- The fixed end stop for a glass slide on a microscope stage. A sprung finger at the other end pushes the slide against it with up to 1.6 N.
- Datum: the slide's right end, the front face of the bar behind the slide, and the plate the slide lies on.
- Slide: 25 to 26 mm from front to back, 1 to 1.2 mm thick. It is pushed in from the front until it meets the bar.
- Bar: reaches 3.5 mm to the right of the slide's end and 10.2 mm above the plate. It has two M2 threads 5.8 mm up, one 4.7 mm left of the slide's end and one 0.1 mm right of it.
- The part moves with the bar over the plate and must not rub on it, yet must meet the edge of the thinnest slide.
- Lenses pass close above the slide, so anything beside the glass stays low.
- A stray push of 5 N may land on its front end.
- 1,500 a year, no press tools; wiped with 70% ethanol.

Lenses rule out a tall stop, so the stop is a flat blade of 1.2 mm sheet beside the glass. Set 0.2 mm above the plate, it still covers 0.8 mm of a 1 mm slide's edge.

At the back it bends up into a tab on the bar. The bar ends 3.5 mm past the slide, too little for two screws, so the tab extends over the glass. Its lower edge there is 1.45 mm above the plate and lets a 1.2 mm slide pass. Upright slots, 2.8 x 2.4 mm, set the blade's height and level it from side to side. From back to front it is only as level as the bend is square: 1° off moves the tip 0.56 mm (32 x tan 1°), more than the 0.2 mm gap. Each bend must therefore be trued to 90° within 0.3°, or 0.17 mm at the tip, before plating.

The blade is 32 mm long, past the widest slide, and 3.5 mm wide. The 1.6 N push bends it about 0.01 mm at 26 mm (1.6 x 26³/(3 x 206,000 x 4.29)). A 5 N push down at the tip gives 5 x 32/0.84 = 190 MPa, inside S355's yield.

Laser cutting and one bend need no special dies. The inside radius is 1 mm, with a round relief beside the bend. Nickel plating resists the wiping.

The part in FreeCAD (millimetres):

```python
"""Fixed finger. x = 0 is the slide's right end, y = 0 the bar's front face; z = 0 is the blade's underside, 0.2 mm above the plate."""

import math

import FreeCAD as App
import Part
from FreeCAD import Vector

SKIM = 0.2  # the blade is set this far over the plate
M1_6, M2, M2_5, M4 = 1.6, 2, 2.5, 4
CLEARANCE = {M1_6: 1.8, M2: 2.4, M2_5: 2.9, M4: 4.5}  # ISO 273 holes
STAGE = 5.5
DECK = STAGE + 10.2
WAY_Z = DECK - 4.4
BAR_X1 = 42
SEAT_X, FINGER_T, FINGER_BEND, FINGER_R = 38.5, 1.2, 1, 0.6
END_PLAY = 0.05
HEADROOM = FINGER_T + END_PLAY  # from the blade's underside up to the tab's lower edge; the slide passes below
BLADE_L, TAB_L, TAB_H, RELIEF_W = 32, 11.6, 8.4, 1.2
BLADE_W, BEND_TOP = BAR_X1 - SEAT_X, FINGER_BEND + FINGER_T
FINGER_SCREWS, FINGER_SCREW_Z, LEVEL_SLOT = (33.8, 38.6), WAY_Z - STAGE - SKIM, (2.8, CLEARANCE[M2])


def profile(*parts):
    """A face from runs of points in order: two points make a line, three an arc."""
    edges = [Part.makeLine(*p) if len(p) == 2 else Part.Arc(*p).toShape() for p in parts]
    return Part.Face(Part.Wire(edges))


def finger_tab():
    """The upright part of the fixed finger, with its levelling slots; x = 0 is the slide's end."""

    def at(x, z):
        return Vector(x, 0, z)

    x0, x1, z0, z1, r = BLADE_W - TAB_L, BLADE_W, HEADROOM, TAB_H, FINGER_R
    k = r * (1 - math.sqrt(0.5))  # from a corner's sides to the middle of its arc
    thickness = Vector(0, -FINGER_T, 0)
    tab = profile(
        (at(x0 + r, z0), at(-RELIEF_W, z0)),
        (at(-RELIEF_W, z0), at(-RELIEF_W, BEND_TOP)),
        (at(-RELIEF_W, BEND_TOP), at(-RELIEF_W / 2, BEND_TOP + RELIEF_W / 2), at(0, BEND_TOP)),  # bend relief
        (at(0, BEND_TOP), at(x1, BEND_TOP)),
        (at(x1, BEND_TOP), at(x1, z1 - r)),
        (at(x1, z1 - r), at(x1 - k, z1 - k), at(x1 - r, z1)),
        (at(x1 - r, z1), at(x0 + r, z1)),
        (at(x0 + r, z1), at(x0 + k, z1 - k), at(x0, z1 - r)),
        (at(x0, z1 - r), at(x0, z0 + r)),
        (at(x0, z0 + r), at(x0 + k, z0 + k), at(x0 + r, z0)),
    ).extrude(thickness)

    length, width = LEVEL_SLOT
    r = width / 2
    low, high = FINGER_SCREW_Z - (length - width) / 2, FINGER_SCREW_Z + (length - width) / 2
    for x in [x - SEAT_X for x in FINGER_SCREWS]:
        slot = profile(
            (at(x + r, low), at(x + r, high)),
            (at(x + r, high), at(x, high + r), at(x - r, high)),
            (at(x - r, high), at(x - r, low)),
            (at(x - r, low), at(x, low - r), at(x + r, low)),
        )
        tab = tab.cut(slot.extrude(thickness))
    return tab


def finger_blade():
    """The flat blade with its bend, rounded at the tip."""

    def at(y, z):
        return Vector(0, y, z)

    outer, inner = BEND_TOP * math.sqrt(0.5), FINGER_BEND * math.sqrt(0.5)
    blade = profile(
        (at(-BLADE_L, 0), at(-BEND_TOP, 0)),
        (at(-BEND_TOP, 0), at(-BEND_TOP + outer, BEND_TOP - outer), at(0, BEND_TOP)),
        (at(0, BEND_TOP), at(-FINGER_T, BEND_TOP)),
        (at(-FINGER_T, BEND_TOP), at(-BEND_TOP + inner, BEND_TOP - inner), at(-BEND_TOP, FINGER_T)),
        (at(-BEND_TOP, FINGER_T), at(-BLADE_L, FINGER_T)),
        (at(-BLADE_L, FINGER_T), at(-BLADE_L, 0)),
    ).extrude(Vector(BLADE_W, 0, 0))
    tip = [
        e for e in blade.Edges
        if abs(e.CenterOfMass.y + BLADE_L) < 1e-4 and abs(e.Length - FINGER_T) < 1e-4
    ]
    return blade.makeFillet(FINGER_R, tip)


finger = finger_blade().fuse(finger_tab()).removeSplitter()

result = finger
Part.show(result)
```
